A walking robot's thigh servo hangs under a hip link and must lie as close below it as it can, to keep the leg short; this bracket joins the two, and either hip joint can load it with 1.47 N m. The link above is flat, with four M3 bolts on a 14 mm circle, whose nuts and ends stand 3 mm inside the bracket. Taking the centre of that circle as datum, the servo's case lies centred below it, 40 mm long fore and aft, 20 mm high and 40.5 mm across; its axis runs across, 10 mm forward, with a 20 mm disc at each side, one as little as 1 mm off the case, with a 1 mm chamfer round its edge on that side. M2 threads lie 10 mm behind the datum on both sides, and 2.75 mm behind on one, all 7.25 mm above and below the case's mid-height. The robots work indoors and take 2,000 a year.

The bracket hangs the servo by its sides: a web on the link and two cheeks folded down beside the case. At 2,000 a year it is laser-cut from 1.5 mm 5052 and bent on the brake.

The nuts set the height. The web takes 1.5 mm and the gap below it is 3.5 mm, which clears the 3 mm bolt ends. The case's half height of 10 mm brings the axis to 15 mm below the web's outer face.

The cheeks are 40.9 mm apart, so the case slides in with 0.4 mm of play. They lie behind the axis, from 14 mm behind the datum to the datum itself, where the disc's edge begins. A rounded inner corner follows the disc. With the case centred, a cheek's outer face stands 1.7 mm off it, so it overlaps the nearer disc's edge; that disc's chamfer leaves 0.2 mm between them.

A sideways 1.47 N m pulls on one cheek and pushes on the other with 35 N. At the bolt row the web sees about 110 MPa, against a yield of about 190 MPa.

CAD program (CadQuery, mm):

```python
"""Hip holder. Holds the hip pitch servo by its side; z = 0 is the web's outer face, +x is forward and +z points down."""

import cadquery as cq

T = 1.5  # sheet
BEND_R = 1.5  # inside the bends
M2_HOLE, M3_HOLE = 2.4, 3.2
SPARE_HOLE = 2.5
SERVO_W = 20
SERVO_H = 40.5
FACE = SERVO_H / 2
FIX_X = -20
FIX_STEP = 7.25
ROW_FIX = [(FIX_X, -FIX_STEP), (FIX_X, FIX_STEP)]
NEAR_FIX = [(FIX_X + FIX_STEP, y) for _, y in ROW_FIX]
DISC_D = 20
DISC_CIRCLE = 14
STRAP_W = 20
WEB_CENTRE_HOLE, WEB_SPARES = 6, (29, 10)
HOLDER_R = 2
HOLDER_PLAY = 0.4  # of the servo between the cheeks, until their screws draw them in
CHEEK_Y = FACE + HOLDER_PLAY / 2 + T  # a cheek's outer face
HIP_DROP, HIP_AHEAD = 15, 10  # from the middle of the hip holder's web to the pitch axis
HIP_TAIL = 14  # its cheeks reach back so far
DISC_ROOM = DISC_D / 2  # radius kept free for the idler disc


def outline(*corners):
    """A face through corners (x, y) or (x, y, radius)."""
    points = [corner[:2] for corner in corners]
    shape = cq.Sketch().polygon([*points, points[0]])
    for x, y, radius in (corner for corner in corners if len(corner) == 3):
        shape = shape.reset().vertices(cq.selectors.NearestToPointSelector((x, y, 0))).fillet(radius)
    return shape.reset()


def web_holes():
    """The web's holes: one in the middle, four for the link's bolts and four spares."""
    return (
        cq.Workplane("XY")
        .circle(WEB_CENTRE_HOLE / 2)
        .polarArray(DISC_CIRCLE / 2, 45, 360, 4)
        .circle(M3_HOLE / 2)
        .rarray(WEB_SPARES[1], WEB_SPARES[0], 2, 2)
        .circle(SPARE_HOLE / 2)
        .extrude(T)
    )


low, root = HIP_DROP + SERVO_W / 2, 2 * T + BEND_R
front, lip = HIP_AHEAD - DISC_ROOM, HIP_DROP - DISC_ROOM

inside = (
    cq.Workplane("XY", origin=(0, 0, T))
    .box(2 * HIP_TAIL, 2 * (CHEEK_Y - T), low - T, centered=(True, True, False))
    .edges("|X and <Z")
    .fillet(BEND_R)
)
channel = (
    cq.Workplane("XY")
    .box(2 * HIP_TAIL, 2 * CHEEK_Y, low, centered=(True, True, False))
    .edges("|X and <Z")
    .fillet(BEND_R + T)
    .cut(inside)
)

side = outline((STRAP_W / 2, 0), (STRAP_W / 2, lip, 1), (front, lip, DISC_ROOM - 2), (front, low, HOLDER_R), (-HIP_TAIL, low, HOLDER_R),
               (-HIP_TAIL, root, HOLDER_R), (-STRAP_W / 2, root, 1), (-STRAP_W / 2, 0))
profile = cq.Workplane("XZ").placeSketch(side).extrude(CHEEK_Y + T, both=True)
screws = (
    cq.Workplane("XZ")
    .pushPoints([(HIP_AHEAD + x, HIP_DROP + z) for x, z in ROW_FIX + NEAR_FIX])
    .circle(M2_HOLE / 2)
    .extrude(CHEEK_Y + T, both=True)
)

holder = channel.intersect(profile).cut(screws).cut(web_holes())

result = holder
```
